Design the sleeve on which a coil is wound and then slid over the middle leg of a laminated core. The generator has two such cores, one in a filter choke and one in a 400 V transformer, and the same sleeve should fit both.

The leg is 100 x 100 mm, with the sharp edges of its sheets exposed. The window beside it is 50 mm wide and 150 mm high. The coils are 140 mm high, centred in the window, and reach 95 mm from the leg's centre line. Their round wire is up to 3.15 mm thick and is wound under tension.

In the transformer the core is earthed, so the sleeve holds 400 V. The choke's core stands on insulators and floats near its coil's potential. Both units are soaked in varnish. Sixty sleeves a year.

This sleeve keeps enamelled wire off sharp sheet edges and holds 400 V to the core, while every millimetre of its wall is lost to copper. I choose a square tube, 102 mm inside and 108 mm outside.

The bore leaves 1 mm on each side of the leg, so the wound coil slides on over uneven sheets. The 3 mm wall leaves 95 - 54 = 41 mm of depth for the coil. The outer corners have a 4 mm radius, so that the first layer isn't bent over an edge.

The tube is 149 ± 0.5 mm high, 1 mm less than the window. At the full 150 mm it would have no play under the yoke that closes the window: a tube cut a few tenths too long would hold the yoke off the legs and open an air gap in the transformer. At 149.5 mm, the longest allowed, 0.5 mm of play is left. The tube stands on the bottom of the window and reaches 5 mm past the coil below and 4 mm above, 3.5 mm at the least, which lengthens the surface path to the core.

Glass cloth wound on a square mandrel gives a closed tube without joints at the corners, and it bonds well with the varnish. One mandrel serves both units.

The model, in build123d:

```python
"""Coil tube. The z axis is the leg's centre line, and z = 0 the underside of the core, 50 below the window."""

from build123d import *

EI_LEG, EI_STACK, EI_WINDOW_H, EI_FORMER = 50, 100, 150, (102, 108)
FORMER_PLAY = 1  # under the yoke that closes the window; the height's tolerance is 0.5 either way
CUT = Mode.SUBTRACT


def plate(wide, high, t, corner=3, centre=(0, 0), top=0, mode=Mode.ADD):
    with BuildSketch(Plane.XY.offset(top)) as outline:
        with Locations(centre):
            RectangleRounded(wide, high, corner)
    extrude(outline.sketch, -t, mode=mode)


def square_coil(inner, outer, high):
    top = EI_LEG + (EI_WINDOW_H + high) / 2
    with BuildPart() as coil:
        plate(outer, outer, high, (outer - EI_STACK) / 2, top=top)
        plate(inner, inner, high, (inner - EI_STACK) / 2, top=top, mode=CUT)
    return coil.part


result = Pos(0, 0, -FORMER_PLAY / 2) * square_coil(*EI_FORMER, EI_WINDOW_H - FORMER_PLAY)  # stands on the bottom of the window
```
